Background: the lifting loop of a floating battery is a hollow frame in two halves. The rear half closes it and takes all the screw heads. Datum: middle of the float's keel, x across, y toward the stern, z up.

- Joint with the front half: a plane through y = 129, z = 47.3, leaning 27° sternward. In it the loop is 196 mm wide and 136 mm high with 30 mm top corners; the hand opening is 152 mm wide, 55 to 112 mm up, with 13 mm corners.
- Main screws, 4.2 mm, at (±46, z = 55) and (±70, z = 70). They must clamp the front half's foot wall, whose rear face is at y = 124.5, to the float.
- Upper screws, 2.9 mm, at x = ±72, z = 156, into posts that end at y = 185.4.
- A cable's gland needs 33 mm of width at x = 0, z = 47.
- The rim of the float's hull lies under the foot, at z = 47; the foot ends at z = 47.3 to clear it.
- 80 N sternward at z = 156. Sun; one a float, 20,000 floats a year.

The main screws have to press on a wall that lies deep inside the other half. Each therefore gets a long tubular well that starts at this half's rear skin, crosses the hollow and ends on the foot wall at y = 124.5. Its 2.5 mm floor lies under the screw's head, so the screw clamps both halves to the float and does not squeeze the hollow frame together. Shorter wells of the same kind take the two upper screws.

The rest is a shell 12 mm deep along the float. Its upright side walls are 2.5 mm thick; its leaning rear skin and the level walls at the loop's top and over and under the hand opening are 2.5 × cos 27° = 2.2 mm, with bevelled edges for the palm and inside corners rounded by 1.2 mm. An arch at the foot clears the gland.

Wells and screw holes all run along the float, and the mould opens that way, parted in the leaning plane. That makes it a two-plate injection moulding, in ASA because it stands in the sun.

The model, in CadQuery:

```python
"""Float handle back."""

import math
import cadquery as cq

WALL = 2.5
FINE_DRAFT = 0.6  # ribs, bosses and deep walls
CORNER_R, ROOT_R = 1.2, 0.7  # inside corners between walls, and at the roots of ribs and bosses
CLEAR = {2.9: 3.2, 3.5: 3.9, 4.2: 4.6, 3: 3.4, 4: 4.5}
WELL = {2.9: 6.6, 3.5: 7.8, 4.2: 9.2}  # room for a sunk head
FLOAT_H = 80
FLOAT_SPLIT = [(-200, 38), (-134, 38, 6), (-122, 47, 6), (200, 47)]
FLOAT_GLAND_Z = 47
LOOP_Y, LOOP_LEAN, LOOP_HALF, LOOP_L, LOOP_T, LOOP_HOLE = 122, 27, 98, 136, 12, (152, 55, 112)
LOOP_FOOT_SCREWS, LOOP_TOP_SCREWS = [(s * x, z) for x, z in ((46, 55), (70, 70)) for s in (-1, 1)], [(x, 156) for x in (-72, 72)]


def tan(degrees):
    return math.tan(math.radians(degrees))


def outline(plane, width, bottom, top, radius, inset=0):
    """A rounded rectangle on the plane, moved in all round by inset."""
    x, y0, y1, r = width / 2 - inset, bottom + inset, top - inset, radius - inset
    return (
        cq.Workplane(plane)
        .moveTo(x, y0 + r)
        .lineTo(x, y1 - r)
        .tangentArcPoint((-r, r))
        .lineTo(r - x, y1)
        .tangentArcPoint((-r, -r))
        .lineTo(-x, y0 + r)
        .tangentArcPoint((r, -r))
        .lineTo(x - r, y0)
        .tangentArcPoint((r, r))
        .close()
        .val()
    )


def pegs(d, y, length, at):
    """Round bosses or holes along +y, d across at y and widening by the draft."""
    cone = cq.Solid.makeCone(d / 2, d / 2 + length * tan(FINE_DRAFT), length)
    return cq.Workplane(obj=cq.Compound.makeCompound([cone.moved(cq.Location((x, y, z), (1, 0, 0), -90)) for x, z in at]))


def notches(body):
    """The edges at which two faces meet in a sharp inside corner."""
    part = body.solids().val()
    found = []
    for edge in part.Edges():
        middle = edge.positionAt(0.5)
        normals = [face.normalAt(middle).normalized() for face in edge.ancestors(part, "Face").Faces()]
        a, b = normals[0], normals[-1]
        # beside an inside corner there is material, beside an outside one there is none
        if a.cross(b).Length > 0.6 and part.isInside(middle + (a - b) * 0.01):
            found.append(edge)
    return found


def loop_plane(shift=0):
    """The leaning plane in which the halves of the float's handle meet, shifted along y."""
    return cq.Plane(
        origin=(0, LOOP_Y + 7 + shift, FLOAT_SPLIT[-1][1] + 0.3),
        xDir=(1, 0, 0),
        normal=(0, -math.cos(math.radians(LOOP_LEAN)), math.sin(math.radians(LOOP_LEAN))),
    )


def loop_body(inset=0):
    """The back half of the float's handle as one solid, or its room."""
    rows = [(-inset, 0), (LOOP_T - 5 - 0.4 * inset, 0.5), (LOOP_T - inset, 4.5 - 0.6 * inset)]  # shift, bevel
    edge = [outline(loop_plane(shift), 2 * LOOP_HALF, -40, LOOP_L, 30, inset + bevel) for shift, bevel in rows]
    hole = [outline(loop_plane(shift), *LOOP_HOLE, 13, -inset - bevel) for shift, bevel in rows]
    return cq.Workplane(obj=cq.Solid.makeLoft(edge, True)).cut(cq.Workplane(obj=cq.Solid.makeLoft(hole, True)))


def loop_y(z):
    """y of the handle's parting at that height."""
    return loop_plane().origin.y + (z - loop_plane().origin.z) * tan(LOOP_LEAN)


LOOP_JOINT_Y = loop_y(LOOP_TOP_SCREWS[0][1]) + 1

seats = [(LOOP_FOOT_SCREWS, 4.2, LOOP_Y + WALL), (LOOP_TOP_SCREWS, 2.9, LOOP_JOINT_Y)]

# the handle is cut off over the hull, with an arch for the cable's gland
hull = cq.Workplane("XY", origin=(0, LOOP_Y, loop_plane().origin.z)).rect(400, 400).extrude(-100)
cable_arch = (
    cq.Workplane("XZ", origin=(0, 110, FLOAT_GLAND_Z))
    .rect(34, 34)
    .extrude(-70)
    .edges("|Y")
    .fillet(16.5)
)
back = loop_body().cut(loop_body(WALL)).cut(hull).cut(cable_arch)
back = back.newObject(notches(back)).fillet(CORNER_R)

# screw wells, ending within the back wall
inside = cq.Workplane(loop_plane(LOOP_T - 1)).rect(600, 600).extrude(100)
for at, size, y in seats:
    back = back.union(pegs(WELL[size] + 3.6, y, 35, at).intersect(inside))
back = back.newObject([edge for edge in notches(back) if edge.positionAt(0.5).z < FLOAT_H]).fillet(ROOT_R)

for at, size, y in seats:
    back = back.cut(pegs(WELL[size] - 0.4, y + WALL, 40 - WALL, at))
    back = back.cut(cq.Workplane("XZ", origin=(0, y, 0)).pushPoints(at).circle(CLEAR[size] / 2).extrude(-WALL))

result = back
```
